Design the lid over a pool robot's filter basket; it also carries the upper water outlet, must lift off for cleaning, and lies in sun and chlorinated water. From the hinge axis (x from the middle, y rearward, z up), it hangs on two 6 mm pins at x ±57 to ±61, whose flats are 4 mm apart and fall 40° to the rear, opens to 100° against stops at the same x, whose faces run from y 9.4, z 0.6 to y 14.4, z −5.9, and rests on a shell rim that lies at z 5 over the axis and falls 75 mm per metre; in front, its lip hangs in a notch of the shell, between a hinge bracket's cheeks at x ±61.5, and the bracket's rear wall, at y 26 to 28, ends at z −11.8; behind, it meets a cowl along a seam through x ±150, y 222.5; ±66, 218.5; ±47, 249.5 and ±33, 283.5. Below it hang a duct on four 4.2 mm screws at x ±68, y 71.5 and 163.5, seat z −9.5, open to the outlet over 84 × 47 mm around y 19, and a latch on two at x ±18, y 259.5, seat z 9.5, which hooks under the cowl at y 279, while basket springs push up with 43 N at y 113.5; 60,000 a year.

Sun and a visible face settle on ASA, moulded with a polished cavity and a 2.5 mm wall. The top is domed: behind the outlet it stands highest along the middle, where the duct needs height for the water, and falls toward the sides.

The 43 N of the springs splits by leverage into about 26 N at the hinge and 17 N at the latch, so plain bosses on a thin shell are enough. Each hinge bore is 6.3 mm with a 4.4 mm slot running down. The slot matches the pins' flats only at 50°, so the lid comes off there and stays on when shut or wide open. Two slides form these keyholes.

The outlet is a funnel with a honeycomb at its foot, cells about 12.4 mm across with 1.6 mm webs, drawn straight with the mould. Six bosses, a little over 8 mm across at their ends, take the screws of duct and latch. A rib on each side of the duct reaches down to the deck and keeps unfiltered water out.

The part in CadQuery (millimetres):

```python
"""Lid. The origin is the robot's: the brief's hinge axis lies at y = -141.5, z = 240."""

import math
import cadquery as cq

WALL = 2.5
DRAFT = 0.6
PILOT = 1.65
BOSS = 4.2

SHELL = [
    ((0, -175), (0, -150), 1.5),
    ((50, -173), (42, -148.5), 1.5),
    ((95, -168), (78, -143.5), 1.5),
    ((126, -158), (102, -133), 1.5),
    ((146, -135), (119, -114), 1.5),
    ((155.5, -95), (130, -82), 1.5),
    ((158.5, -30), (137, -24), 2),
    ((158.5, 50), (138, 46), 3),
    ((157.4, 125), (137, 108), 4),
    ((155, 182), (130, 154), 6),
    ((128, 207), (107, 180), 5.5),
    ((65, 215), (56, 191), 4),
    ((0, 218), (0, 194), 4),
]
FOOT_PLAN, TOP_PLAN, BELLY = zip(*SHELL)
LID_MARGIN = [10, 10, 10, 8.5, 6.5, 5, 5, 5, 5, 5, 5, 5, 5]
FOOT = (131, -0.235)  # height at y = 0 and slope of the shell's lower edge
TOP = (234.5, -0.075)  # the same for the shell's rim
NOTCH_X = 62.3
CELL = 14
CELL_WEB = 1.3
DOME_X = [0, 20, 40, 60, 80, 100, 120, 144]
DOME = [
    (-162, [245, 245, 245.5, 247, 248.5, 249, 248.5, 247]),
    (-125, [254, 254, 253.5, 252, 250, 248, 246, 243]),
    (-88, [264, 263, 259.5, 254, 250, 248, 245.5, 241.5]),
    (-45, [268.5, 267.5, 264, 255.5, 249, 246.5, 243.5, 239]),
    (0, [271.5, 270.5, 267, 257.5, 249, 244.5, 241, 236]),
    (40, [273, 271.5, 267.5, 258, 249.5, 243, 238, 232.5]),
    (78, [271, 270, 265.5, 257.5, 250, 243, 236, 229]),
    (112, [266, 265.5, 263, 258, 251, 243.5, 234, 225]),
    (146, [258, 257.5, 255.5, 251.5, 244.5, 237, 228.5, 220.5]),
]
SEAM = [(150, 81), (66, 77), (47, 108), (33, 142)]
SEAM_R = (14, 30)  # at the seam's two middle corners
TAIL_Y = 136
RIM_R = 2
MOUTH, MOUTH_TILT, MOUTH_SIZE, MOUTH_R, GRILLE_TILT = (-122.5, 263.3), 22.5, (44, 25.5), 12, 17
NOZZLE = [(0, 0, MOUTH_TILT), (5.5, 3.5, 19), (10.5, 9.5, 14.5), (15, 19, 9), (20, 33, 3)]  # depth under the mouth, growth, tilt
LIP_X, LIP_Z, LIP_SAG = 61, 227.3, 3
HINGE = (-141.5, 240)
HINGE_R = 3
HINGE_FLAT = 2
CHEEK = [(5.5, -6), (-9, -13.5)]  # the lid's edge that meets the stop, from the hinge
BAFFLE_Y = -116
BRACKET_X = NOTCH_X - 0.7
BRACKET_WALL = 228.2
PLATE_Z = 228
DUCT_HALF = 45
DUCT_SCREWS = [(k * 68, y) for y in (-70, 22) for k in (1, -1)]
LATCH_SCREW = (18, 118)
LATCH_Z = 247


def foot_z(y):
    return FOOT[0] + FOOT[1] * y


def top_z(y):
    return TOP[0] + TOP[1] * y


def grown(plan, by):
    """The half plan moved outward, by one size for each point."""
    line = [cq.Vector(*p) for p in ((-plan[1][0], plan[1][1]), *plan, (-plan[-2][0], plan[-2][1]))]
    ways = [
        ((p - a) * (p - a).Length ** -2 + (b - p) * (b - p).Length ** -2).normalized()
        for a, p, b in zip(line, line[1:], line[2:])
    ]
    return [(x + d * t.y, y - d * t.x) for (x, y), t, d in zip(plan, ways, by)]


def blend(a, b, f):
    return [(p[0] + f * (q[0] - p[0]), p[1] + f * (q[1] - p[1])) for p, q in zip(a, b)]


def ring(plan, height):
    """The closed curve through a half plan and its mirror."""
    run = [0.0]
    for a, b in zip(FOOT_PLAN, FOOT_PLAN[1:]):
        run.append(run[-1] + math.dist(a, b))
    ends = [cq.Vector(plan[1][0] / run[1], 0, 0), cq.Vector(-plan[-2][0] / (run[-1] - run[-2]), 0, 0)]
    half = cq.Edge.makeSpline([cq.Vector(x, y, height(y)) for x, y in plan], tangents=ends, parameters=run, scale=False)
    return cq.Wire.assembleEdges([half, half.mirror("YZ")])


def shell_body(depth=0, low=0, high=1):
    """The shell's outside, or the surface that lies depth inside it; 0 is its lower edge and 1 its rim."""
    sections = []
    for t in (low, (low + high) / 2, high):
        plan = grown(blend(FOOT_PLAN, TOP_PLAN, t), [4 * b * t * (1 - t) - 1.04 * depth for b in BELLY])
        sections.append(ring(plan, lambda y: foot_z(y) + t * (top_z(y) - foot_z(y))))
    return cq.Solid.makeLoft(sections)


def dome(depth=0):
    """The top of lid and cowl, or the surface that lies depth under it."""
    sections = []
    for y, heights in DOME:
        crown = [cq.Vector(x, y, z - 1.04 * depth) for x, z in zip(DOME_X, heights)]
        crown = [*[cq.Vector(-p.x, p.y, p.z) for p in crown[:0:-1]], *crown]
        sides = cq.Wire.makePolygon(
            [crown[-1], cq.Vector(DOME_X[-1], y, 200), cq.Vector(-DOME_X[-1], y, 200), crown[0]]
        )
        top = cq.Edge.makeSpline(crown, parameters=[p.x for p in crown])
        sections.append(cq.Wire.assembleEdges([top, *sides.Edges()]))
    return cq.Solid.makeLoft(sections)


def lid_plan(depth=0, low=0):
    """What stands on the shell's rim inside the edge of lid and cowl."""
    plans = [(grown(TOP_PLAN, [-m - depth - 0.1 * h for m in LID_MARGIN]), h) for h in (low, 60)]
    return cq.Solid.makeLoft([ring(plan, lambda y: top_z(y) + h) for plan, h in plans], ruled=True)


def mouth(down, grow, tilt=MOUTH_TILT):
    """The rim of the top outlet, moved down and grown."""
    a = math.radians(tilt)
    plane = cq.Plane(origin=(0, MOUTH[0], MOUTH[1] - down), xDir=(1, 0, 0), normal=(0, -math.sin(a), math.cos(a)))
    w, h = MOUTH_SIZE[0] + grow, MOUTH_SIZE[1] + grow
    r = MOUTH_R + grow * (0.8 if grow > 0 else 0.7)
    k = r * (1 - math.sqrt(0.5))
    return (
        cq.Workplane(plane)
        .moveTo(-w, r - h)
        .threePointArc((k - w, k - h), (r - w, -h))
        .lineTo(w - r, -h)
        .tangentArcPoint((r, r))
        .lineTo(w, h - r)
        .tangentArcPoint((-r, r))
        .lineTo(r - w, h)
        .tangentArcPoint((-r, -r))
        .close()
        .val()
    )


def nozzle(depth=0):
    return cq.Solid.makeLoft([mouth(down + 0.85 * depth, grow - 0.7 * depth, tilt) for down, grow, tilt in NOZZLE])


def keyhole(out=64):
    """The lid leaves its flatted pins through this slot when it is half open, far from its stop"""
    return (
        cq.Workplane("YZ", origin=(55, *HINGE))
        .circle(HINGE_R + 0.15)
        .extrude(out - 55)
        .moveTo(0, -7)
        .rect(2 * (HINGE_FLAT + 0.2), 14)
        .extrude(out - 55)
    )


def cowl_side():
    """One of the cowl's shoulders, with a gap of 0.8 at the seam."""
    side = (
        cq.Workplane("XY", origin=(0, 0, 215))
        .polyline([(150, 200), (33, 200), *SEAM[::-1]])
        .close()
        .offset2D(0.8, "intersection")
        .extrude(65)
    )
    for (x, y), r in zip(SEAM[1:3], SEAM_R):
        side = side.edges(cq.selectors.NearestToPointSelector((x, y, 247.5))).fillet(r)
    return side


def grille_cells():
    """The cells of the grille, as far as they lie inside the bore."""
    y, z = MOUTH
    bore = cq.Solid.makeLoft([mouth(2.5, -5.2, GRILLE_TILT), mouth(14, -5.5, GRILLE_TILT)], ruled=True)
    parts = []
    for i in range(-3, 4):
        for j in range(-2, 2):
            at = (CELL * i * math.sqrt(3) / 2, y + 3.5 + CELL * (j + i % 2 / 2), z + 8)
            cell = (
                cq.Workplane("XY", origin=at)
                .polygon(6, 2 * (CELL - CELL_WEB) / math.sqrt(3))
                .extrude(-32, taper=DRAFT)
                .val()
            )
            parts += [part for part in cell.intersect(bore).Solids() if part.Volume() > 0.04 * cell.Volume()]
    return cq.Compound.makeCompound(parts)


def funnel():
    return cq.Solid.makeLoft(
        [mouth(1, -0.7), mouth(5.5, -2.3, GRILLE_TILT), mouth(10.5, -2.6, GRILLE_TILT)],
        ruled=True,
    )


def lid_room(depth=WALL):
    front = (
        cq.Workplane("XY", origin=(0, -145, 205))
        .rect(2 * (LIP_X - depth - 0.1), 50)
        .extrude(85, taper=DRAFT)
    )
    plan = cq.Workplane(obj=lid_plan(depth, -30)).union(front)
    room = cq.Workplane(obj=dome(depth)).union(nozzle(depth)).intersect(plan)
    return room.intersect(shell_body(depth, 0.4, 1.6))


def behind_cheeks():
    corners = (CHEEK[1], CHEEK[0], (7, 8), (22, 8), (22, -40), (CHEEK[1][0], -40))
    return cq.Workplane("YZ", origin=(50, *HINGE)).polyline(corners).close().extrude(40).mirror("YZ", union=True)


def lip():
    """The part of the lid that hangs down into the shell's notch; its lower edge sags in the middle."""
    return (
        cq.Workplane("XZ", origin=(0, -125, 0))
        .moveTo(-LIP_X, LIP_Z)
        .threePointArc((0, LIP_Z - LIP_SAG), (LIP_X, LIP_Z))
        .lineTo(LIP_X - 0.8, 300)
        .lineTo(0.8 - LIP_X, 300)
        .close()
        .extrude(45)
        .cut(behind_cheeks())
    )


def is_rim_edge(edge):
    """The long edges in which the dome meets the upright rim."""
    p = edge.positionAt(0.5)
    return edge.Length() > 40 and abs(p.x) > 115 and p.y < 135 and p.z > top_z(p.y) + 1


def baffle():
    """A rib beside the duct, down to the deck and the hinge bracket, which keeps unfiltered water out"""
    deck = top_z(BAFFLE_Y) + 0.2
    face = [
        (DUCT_HALF - 0.2, 270), (DUCT_HALF + 0.3, BRACKET_WALL + 0.3), (BRACKET_X - 0.5, BRACKET_WALL + 0.3),
        (BRACKET_X - 0.3, deck), (125, deck), (125, 270),
    ]
    rib = cq.Workplane("XY", origin=(65, BAFFLE_Y + 1.2, 270)).rect(130, 2.4).extrude(-50, taper=DRAFT)
    return cq.Workplane("XZ", origin=(0, BAFFLE_Y + 15, 0)).polyline(face).close().extrude(30).intersect(rib)


def boss(at, low):
    """A round boss that hangs from the dome, with the hole for a thread-forming screw that enters at low."""
    h = 275 - low
    profile = [
        (PILOT + 0.5, low),
        (BOSS + 0.3 - h * math.tan(math.radians(DRAFT)), low),
        (BOSS + 0.3, 275),
        (PILOT + 0.03 - 0.009 * h, 275),
        (PILOT + 0.03, low + 0.6),
    ]
    return cq.Workplane("XZ", origin=(*at, 0)).polyline(profile).close().revolve(360, (0, 0, 0), (0, 1, 0))


lid = (
    cq.Workplane(obj=dome())
    .union(nozzle())
    .intersect(cq.Workplane(obj=lid_plan()).union(lip()))
    .intersect(shell_body(0, 0.5, 1.5))
)
lid = lid.edges().filter(is_rim_edge).fillet(RIM_R)
lid = lid.cut(lid_room().cut(baffle().mirror("YZ", union=True)))
inner = cq.Workplane("XY").box(BRACKET_X - 0.2, 400, top_z(BAFFLE_Y) + 2, centered=(False, True, False))
lid = lid.union(baffle().intersect(inner).mirror("YZ", union=True))
lid = lid.cut(cowl_side().mirror("YZ", union=True))
lid = lid.cut(cq.Workplane("XY", origin=(0, TAIL_Y, 215)).box(100, 200 - TAIL_Y, 65, centered=(True, False, False)))

# The outlet: a funnel sunk into the nozzle, with a honeycomb at its foot
lid = lid.union(funnel())
lid = lid.cut(cq.Solid.makeLoft([mouth(-1, -1.4), mouth(4.5, -4.7, GRILLE_TILT)], ruled=True))
lid = lid.cut(grille_cells())

# Bosses for the duct and the latch
bosses = [(at, PLATE_Z + WALL) for at in DUCT_SCREWS] + [
    ((k * LATCH_SCREW[0], LATCH_SCREW[1]), LATCH_Z + WALL) for k in (1, -1)
]
ceiling = dome(1.2)
for at, low in bosses:
    lid = lid.union(boss(at, low).intersect(ceiling))
lid = lid.cut(keyhole().mirror("YZ", union=True))

result = lid
```
